Under a delivery robot's cargo container, a window in the deck gives a hand access to the electronics. Rain that runs down round the container must not get in there.

- Datum: centre of the window, 250 × 290 mm with 20 mm corners; heights from the deck's top face.
- Twelve M4 nuts in the deck: (±126, ±146), (±45, ±155) and (±135, ±52). They are open below, into the electronics' room; their screws go in with a sealing threadlocker.
- A 3 mm foam seal runs round the window, squeezed to 2 mm, with 2 mm spacers at the screws.
- The container's floor is at height 6 and rests partly on this part through foam strips, with up to 150 N.
- Cables lie 7 mm below the deck's top.
- Opened only for repairs, with a hex key. 20 a year.

Only 4 mm remain between the squeezed seal and the container, and the foam strips need most of that. A flat sheet of 1.5 mm 5052 puts the top at height 3.5 and leaves 2.5 mm. It is laser-cut, with no bends.

The sheet is 286 × 326 mm with 38 mm corners, an even 18 mm beyond the window. The seal lies next to the window and the screws outside it. Water that creeps through a screw hole has not passed the seal, but it could follow the thread down through the open nut to the electronics. The sealing threadlocker stops it there, and must be renewed each time the cover has been off. The twelve 4.5 mm holes keep about 8 mm from their centres to the edge.

Could it sag onto the cables? With 150 N spread over the window and the edges free to tilt, 0.0053 × 2,070 Pa × 0.25⁴ / 21.6 Nm gives 2 mm. The underside starts 2 mm above the deck, so the cables stay clear.

The part in CadQuery (millimetres):

```python
"""Bay cover. Shuts the deck's window against the rain that runs down round the container.

z = 0 lies 92.5 below the deck's top face; x and y start from the window's centre.
"""

import cadquery as cq

SHEET = 2.5
DECK_Z = 90
DECK_TOP = DECK_Z + SHEET
BAY_GAP = 2
DECK_WINDOW = (250, 290)
BAY_LAP = 18
BAY_COVER_T = 1.5
CLEAR = {2.5: 2.9, 3: 3.4, 4: 4.5, 5: 5.5, 6: 6.6, 8: 8.5}


def four(x, y):
    return [(a * x, b * y) for a in (-1, 1) for b in (-1, 1)]


BAY_COVER_TOP = DECK_TOP + BAY_GAP + BAY_COVER_T
BAY_SCREWS = [*four(126, 146), *four(45, 155), *four(135, 52)]

cover = (
    cq.Workplane("XY", origin=(0, 0, BAY_COVER_TOP))
    .rect(*(size + 2 * BAY_LAP for size in DECK_WINDOW))
    .extrude(-BAY_COVER_T)
    .edges("|Z")
    .fillet(20 + BAY_LAP)
    .pushPoints(BAY_SCREWS)
    .hole(CLEAR[4])
)

result = cover
```
